In each outer bay of a four-tine grapple jaw, a cross tube and a bent brace form an open channel. This part closes its underside, so that the bay carries the outer tine's torque.

- Quantity: two a grapple, 300 a year. The two bays mirror each other.
- Datum: tube axis and bay middle, x down the brace's slope, y square to it.
- Tube 50 mm outside, 26 mm bore.
- Brace of 5 mm plate, its flat at y = 22 to 27. Its lip comes back under and ends at x = 93 to 97, y = -20 to -23.
- Tine faces 135 mm apart.
- One 12 mm arm crosses the bay, 13 to 25 mm from its middle toward the jaw's middle. At y = -20 its rounded heel reaches x = 38.
- Torque 10.7 kNm, shared with the tube.
- The closed space must not trap gas during welding.

Torque in a closed box runs round its walls as an even shear flow, so the floor works as hard as the brace. I match the brace with 5 mm plate in S355. The box encloses about 4,500 mm² and takes some 73% of the torque: 0.73 × 10.7 kNm / (2 × 4,500 × 5) = 174 MPa, against 205 at shear yield.

The plate is a flat rectangle, 78 × 135 mm. It starts 15 mm from the tube axis, where its upper face meets the round of the tube, and ends at the brace's lip. All four sides can be welded.

A 12.4 mm slot takes the arm with 0.2 mm a side. It stops at x = 38, where the heel passes through.

A 6 mm hole near the lip lets hot gas out.

Laser cutting gives the whole shape with no bend. Being flat, the same piece turned over fits the mirrored bay, so one drawing serves both.

CAD program (CadQuery, mm):

```python
"""Wing floor. x is the brief's; y runs across the bay from its middle toward the outer tine; z runs down from the upper face, which lies at the brief's y = -20."""

from math import sqrt
import cadquery as cq

WELD_GAP = 0.2                     # a side, where one piece is slid into another and welded
SIDE_Y, SIDE_T = 110, 8
BUSH_FLANGE_T = 2
END_PLAY = 1                                                                          # a side
INNER_ARM_Y, INNER_ARM_T, OUTER_ARM_T = 47.5, 20, 12
SLEEVE_Y = INNER_ARM_Y + INNER_ARM_T + END_PLAY + BUSH_FLANGE_T
SLEEVE_COLLAR_T = 4
SLEEVE_L = SIDE_Y + SIDE_T + SLEEVE_COLLAR_T - SLEEVE_Y
OUTER_ARM_Y = SLEEVE_Y + SLEEVE_L + BUSH_FLANGE_T + END_PLAY
TINE_T, TINE_PITCH = 15, 150
TUBE_D = 50
BRACE_T = 5
BRACE_W = TINE_PITCH - TINE_T
FLOOR_DROP, FLOOR_END, FLOOR_VENT = 20, 93.5, 6                                       # a floor closes each brace to a box
FLOOR_START = sqrt((TUBE_D / 2 + 0.05) ** 2 - FLOOR_DROP ** 2)
ARM_TAIL = 42
HEEL_R, HEEL_DROP = 20, 8


def brace_notches(bay, arms):
    return [(a - bay - WELD_GAP, b - bay + WELD_GAP) for a, b in arms]


INNER_ARM_SPAN, OUTER_ARM_SPAN = (INNER_ARM_Y, INNER_ARM_Y + INNER_ARM_T), (OUTER_ARM_Y, OUTER_ARM_Y + OUTER_ARM_T)


def across(spans):
    return [(-b, -a) for a, b in spans]


SHORT_JAW_SPANS = [INNER_ARM_SPAN, (OUTER_ARM_Y, TINE_PITCH)]
BRACES = {"front_brace": (-TINE_PITCH / 2, across(SHORT_JAW_SPANS)), "back_brace": (TINE_PITCH / 2, SHORT_JAW_SPANS),
          "front_wing_brace": (TINE_PITCH, [OUTER_ARM_SPAN]), "back_wing_brace": (-TINE_PITCH, across([OUTER_ARM_SPAN])),
          "middle_brace": (0, [INNER_ARM_SPAN, *across([INNER_ARM_SPAN])])}


def floor_plate(bay, arms, levers=()):
    """Welded under a brace from tube to lip: the box that they make carries each tine's torque. It is vented, and notched for the arms' heels and for any levers that pass through; the wing floor has none of these."""
    heel = ARM_TAIL - HEEL_R + sqrt(HEEL_R ** 2 - (FLOOR_DROP - HEEL_DROP) ** 2)
    plate = (
        cq.Workplane("XY")
        .box(FLOOR_END - FLOOR_START, BRACE_W, BRACE_T, centered=(False, True, False))
        .translate((FLOOR_START, 0, 0))
    )
    for spans, depth in ((arms, heel), (levers, ARM_TAIL)):
        for a, b in brace_notches(bay, spans):
            plate = plate.cut(cq.Workplane("XY").center(0, (a + b) / 2).rect(2 * depth, b - a).extrude(BRACE_T))
    return (
        plate.faces(">Z")
        .workplane(origin=(FLOOR_END - 2 * FLOOR_VENT, 0, BRACE_T))
        .hole(FLOOR_VENT)
    )


result = floor_plate(*BRACES['front_wing_brace'])
```
